In a tiny servo's gear train this gear turns loose on a fixed 0.8 mm steel pin at about 6,000 rpm, both ways, taking 0.5 mN m from the motor and handing on 1.5 mN m. With z = 0 at its underside, an 8-tooth pinion (module 0.22, shift +0.3, tip 2.29 mm) on an axis 3.75 mm away drives it at 27:8 from z = 0 to 0.6, and it drives a 26-tooth wheel (module 0.25, shift -0.82, tip 6.56 mm) at 26:8, 4.1 mm away on the other side, from z = 0.85 to 1.45; all teeth have a 25 degree pressure angle. Fixed thrust faces lie at z = -0.05 and 2.55, the housing leaves a radius of 3.17 mm round it, the air may be damp, and 500,000 are made a year.

Two meshes at different heights call for a wheel and a pinion in one piece. The loads are small, 1.5/2.89 = 0.5 N on the wheel's teeth and 1.5/0.96 = 1.6 N on the pinion's. The pinion's count: if one tooth took the whole torque at its tip, 1.5/1.3 = 1.2 N would bend a root 0.42 mm thick with a lever of 0.5 mm, which makes 6 x 1.2 x 0.5/(0.6 x 0.42 x 0.42) = 34 MPa. Damp PA6 yields at about 40 MPa, so it will do, and a 0.6 mm face is enough.

The wheel has 27 teeth of module 0.22 and a 6.1 mm tip, 0.12 mm inside the housing. The pinion has 8 teeth of module 0.25. It runs on well past its mate, to a total height of 2.5 mm, for the sake of the bore: with 0.03 mm of play on the pin, a bore that long lets the wheel's rim tilt by under 0.04 mm, while one ending at z = 1.45 would let it tilt by over 0.06.

A smooth ring, 0.1 mm high, ends the pinion, so that no tooth edges rub on the thrust face. The gear is moulded through three gates round the bore, which keeps it round, and their stubs sit in pockets 0.2 mm deep. The wheel's teeth are thinned to leave room for swelling.

CAD program (build123d, mm):

```python
"""First gear."""

from math import acos, cos, pi, radians, sin, tan
from build123d import *

WHEEL_1 = (27, 0.22, -0.8, 6.1, 5.1)
PINION_1 = (8, 0.25, 0.2, 2.59, 1.52)
PRESSURE_ANGLE = 25
BACKLASH = 0.015  # half off the pinion's teeth, half off the wheel's
SWELL_ROOM = 0.02  # more backlash, all off the wheel's teeth, for the nylon to swell into
RUNNING_PLAY = 0.03
SLIP = 0.1  # room round the pin at the bore's mouth, to lead it in
FACE_1 = 0.6
RING = 0.1  # a smooth thrust ring ends the pinion
GEAR_1_HEIGHT = 2.5  # its pinion runs on past the 26-tooth wheel, for a long bore
PIN_B_D = 0.8
GATE_R, GATE_POCKET_D, GATE_POCKET = 1.8, 0.8, 0.2  # three pockets under the wheel sink the gates
UP = (Align.CENTER, Align.CENTER, Align.MIN)


def level(z):
    return Plane.XY.offset(z)


def polar(r, angle):
    return (r * cos(angle), r * sin(angle))


def teeth(gear, z):
    """Involute spur teeth, the first on +x, with rounded roots."""
    count, module, shift, tip_d, root_d = gear
    is_wheel = count > 12
    alpha, pitch_r, tip_r, root_r = radians(PRESSURE_ANGLE), module * count / 2, tip_d / 2, root_d / 2
    base_r = pitch_r * cos(alpha)
    start_r, foot_r = max(base_r, root_r + 0.4 * module), root_r + 0.2 * module
    thick = module * (pi / 2 + 2 * shift * tan(alpha)) - BACKLASH / 2 - (SWELL_ROOM if is_wheel else 0)

    def half(r):
        return thick / (2 * pitch_r) + tan(alpha) - alpha - tan(acos(base_r / r)) + acos(base_r / r)

    # A wheel's flank is one arc, a pinion's more curved flank two. Below it the gap narrows, more so in a wheel, whose mate has sharp tips
    arcs, narrowing = ([(0, 0.4, 1)], 0.7) if is_wheel else ([(0, 0.12, 0.35), (0.35, 0.65, 1)], 0.9)
    flanks = [[start_r + part * (tip_r - start_r) for part in arc] for arc in arcs]
    step = 2 * pi / count
    foot = step / 2 - narrowing * (step / 2 - half(start_r))
    with BuildSketch(level(z)) as outline:
        with BuildLine():
            for at in (k * step for k in range(count)):
                for side in (-1, 1):
                    Line(polar(foot_r, at + side * foot), polar(start_r, at + side * half(start_r)))
                    for flank in flanks:
                        ThreePointArc([polar(r, at + side * half(r)) for r in flank])
                Line(polar(tip_r, at - half(tip_r)), polar(tip_r, at + half(tip_r)))
                ThreePointArc(polar(foot_r, at + foot), polar(root_r, at + step / 2), polar(foot_r, at + step - foot))
        make_face()
    return outline.sketch


wheel = WHEEL_1
face = FACE_1
pinion = PINION_1
height = GEAR_1_HEIGHT
axle_d = PIN_B_D

with BuildPart() as gear:
    extrude(teeth(wheel, 0), face)
    extrude(teeth(pinion, face), height - RING - face)
    Cylinder(pinion[4] / 2 - RUNNING_PLAY, height, align=UP)
    with Locations(Rot(180, 0, 0)):
        CounterSinkHole((axle_d + RUNNING_PLAY) / 2, axle_d / 2 + SLIP, height, 60)
    with PolarLocations(GATE_R, 3):
        Cylinder(GATE_POCKET_D / 2, GATE_POCKET, align=UP, mode=Mode.SUBTRACT)

result = gear.part
```
